Two of these are the hand holds of a 7.5 kg machine that one technician carries in a cleanroom, gloves on.

Measured from the face of the arm that the grip stands on, upward positive:
- The arm has an 11.0 mm socket, 14 mm deep.
- A fixed M6 stud crosses the socket at right angles, with its axis 8 mm below the face. It goes in after the grip.
- A gloved hand needs 85 mm of length.
- An end cap of 25.4 mm diameter sits on top, held by a central M4 screw that reaches 7.5 mm into the grip.
- The load is 150 N in any direction, 50 mm above the face. The grip must neither turn nor pull out.
- 200 a year.

A round bar of 6061-T6 suits the lathe, and the hand. The grip is 16 mm in diameter and 97 mm long, which clears the 85 mm hand. A diamond knurl covers it except for a plain 7 mm at the foot.

The spigot is 11.04 mm, a press of 0.04 mm in the socket, with a tapered start. At 13.5 mm long it stops 0.5 mm short of the bottom, so the shoulder seats on the arm. At that shoulder, 150 N × 50 mm = 7.5 N·m on 11.04 mm gives 57 MPa. The spigot is weaker at its cross hole, inside the socket, so the grip is still to be load tested.

The press alone need not hold the machine. A 6.6 mm cross hole 8 mm below the shoulder lets the M6 stud through, and the stud then blocks both turning and pulling out.

The top is tapped M4, 10 mm deep, for a screw that enters 7.5 mm. The finish is anodising.

The model, in OpenSCAD:

```openscad
// Grip.

$fn = 96;

PITCH = 0.7;  // M4
CLEAR = 6.6;  // M6
TAPER_D = 0.6;  // the start of a press fit
TAPER_L = 0.8;
ARM = 16;
GRIP_D = 16;
GRIP_L = 97;
GRIP_PLAIN = 7;
GRIP_PLAIN_D = 15.6;
SPIGOT_D = 11;
SPIGOT_L = 13.5;
SPIGOT_PRESS = 0.04;
CAP_THREAD = 10;
KNURL_DEPTH = 0.3;
eps = 0.01;

// Revolves (diameter, z) corners about z.
module turned(outline)
    rotate_extrude()
        polygon([for (p = outline) [p[0] / 2, p[1]]]);

// A hole down from the origin; a pointed one ends in the drill's cone.
module hole(d, depth, pointed = false)
    turned([[0, -depth - (pointed ? 0.3 * d : 0)], [d, -depth], [d, eps], [0, eps]]);

// A blind thread, drilled three pitches deeper.
module tapped(d, pitch, depth) {
    hole(d, depth);
    hole(d - pitch, depth + 3 * pitch, pointed = true);
}

// The knurl is drawn as the cylinder over its points
spigot = SPIGOT_D + SPIGOT_PRESS;

difference() {
    turned([
        [0, -SPIGOT_L],
        [spigot - TAPER_D, -SPIGOT_L],
        [spigot, TAPER_L - SPIGOT_L],
        [spigot, 0],
        [GRIP_PLAIN_D, 0],
        [GRIP_PLAIN_D, GRIP_PLAIN - KNURL_DEPTH],
        [GRIP_D, GRIP_PLAIN],
        [GRIP_D, GRIP_L],
        [0, GRIP_L]
    ]);

    // The pivot stud passes through the spigot and keeps the grip from pulling out
    translate([GRIP_D / 2, 0, -ARM / 2])
        rotate([0, 90, 0])
            hole(CLEAR, GRIP_D);

    translate([0, 0, GRIP_L])
        tapped(4, PITCH, CAP_THREAD);
}
```
